- Landing leg under the right front motor of a 2 kg drone.
- It must come off with one hand tool when broken.
- Datum: on the ground under the motor's axis; x toward the body, y toward the tail, z up, mm.
- Arm above: underside at z 108. Its socket is 27 round and 7.5 deep, with flats at x −12.4 and 11.3.
- Hole for an M2.5 x 30 screw: along x at z 111.8, through both walls of the socket. The screw enters from the outer side, and its head seats at x −15.6.
- Four motor screws hang from the socket's roof: heads 5.5 across on washers 7 across, 3.5 deep in all, at radius 8 (45°, 225°) and 9.5 (135°, 315°).
- Load: 93 N up at the foot in a hard landing, with knocks from any side.
- Grass, grit and dry weather; 100 a year.

A leg that knocks can break should be cheap to replace and sit without play. This one is solid nylon, powder printed lying down so that its layers run along it and a sideways knock does not split them.

Four round flutes on a core put material far out, where it resists bending from any side. They span 25 mm at the top and 16 mm at the foot. The flutes are turned by 28°, and the foot is set 2 mm outward and 4.5 mm toward the tail. Even the foot's core alone has 92 mm², so 93 N presses it with about 1 MPa.

The head is 26.4 mm round with two flats, which stop it turning. Its M2.5 insert is set from the inner side, so the screw pulls the outer flat hard onto the socket's wall and takes up the play. Grooves 3.9 mm deep clear the motor's screw heads, with a shallow wider step for their washers.

CAD program (build123d, mm):

```python
"""Right front leg."""

import functools
import math
from build123d import *

ARM_Z = 108
ARM_EDGE = 0.8
SPIGOT_D, SPIGOT_H, SPIGOT_FLATS = 26.4, 7.5, (-12.4, 11)  # the leg's keyed spigot
LEG_SCREW_Z = 3.8
LEG_SCREW_HOLE = 2.7
LEG_TOP, LEG_FOOT = (25, 8, 8.5), (16, 7, 5.4)  # span of the four flutes, their width, the core's radius
LEG_TWIST, FOOT_SHIFT, TOP_SHIFT = -28, (-2, 4.5), (0, -1.5)
MOTOR_HOLES = [(r * math.cos(math.radians(a)), r * math.sin(math.radians(a))) for r, a in ((8, 45), (9.5, 135), (8, 225), (9.5, 315))]
DOWN = (Align.CENTER, Align.CENTER, Align.MAX)
INSERTS = {3: (4, 6), 2.5: (3.5, 4), 2: (3, 4)}  # thread: outside diameter and length


def spigot_outline(play):
    """The leg's spigot from above: round, keyed by two flats."""
    with BuildSketch() as outline:
        Circle(SPIGOT_D / 2 + play)
        with Locations((sum(SPIGOT_FLATS) / 2 + play / 2, 0)):
            Rectangle(SPIGOT_FLATS[1] - SPIGOT_FLATS[0] + play, 2 * SPIGOT_D, mode=Mode.INTERSECT)
    return outline.sketch


@functools.cache
def spigot():
    """The head of every leg: it clears the motor's screws. The locking screw's insert is set from the far side, so that the screw pulls it onto its shoulder."""
    outline = spigot_outline(0)
    with BuildPart() as head:
        extrude(Pos(0, 0, ARM_Z) * outline, amount=SPIGOT_H)
        chamfer(head.faces().sort_by(Axis.Z)[-1].edges(), 0.5)
        for width, depth in ((7.6, 0.9), (6.1, 3.9)):  # for the washers, and for the heads
            with BuildSketch(Plane.XY.offset(ARM_Z + SPIGOT_H)):
                for x, y in MOTOR_HOLES:
                    SlotCenterPoint((1.5 * x, 1.5 * y), (x, y), width)
            extrude(amount=-depth, mode=Mode.SUBTRACT)
        with Locations(Location((SPIGOT_FLATS[1], 0, ARM_Z + LEG_SCREW_Z), (0, 90, 0))):
            Cylinder(INSERTS[2.5][0] / 2, INSERTS[2.5][1], align=DOWN, mode=Mode.SUBTRACT)
            Cylinder(LEG_SCREW_HOLE / 2, SPIGOT_D, align=DOWN, mode=Mode.SUBTRACT)
    return head.part


def flutes(span, width, core):
    """The front leg's section: four round flutes on a core."""
    with BuildSketch() as section:
        SlotOverall(span, width, rotation=LEG_TWIST)
        SlotOverall(span, width, rotation=LEG_TWIST + 90)
        Circle(core)
    return section.sketch


side = -1

sole = flutes(LEG_FOOT[0] - 2 * ARM_EDGE, LEG_FOOT[1] - 2 * ARM_EDGE, LEG_FOOT[2] - ARM_EDGE)
head, sections = spigot(), [Pos(*FOOT_SHIFT) * sole, Pos(*FOOT_SHIFT, ARM_EDGE) * flutes(*LEG_FOOT), Pos(*TOP_SHIFT, ARM_Z) * flutes(*LEG_TOP)]
with BuildPart() as leg:
    loft(sections, ruled=True)
    if side > 0:
        mirror(about=Plane.XZ, mode=Mode.REPLACE)
    add(head)

result = leg.part
```
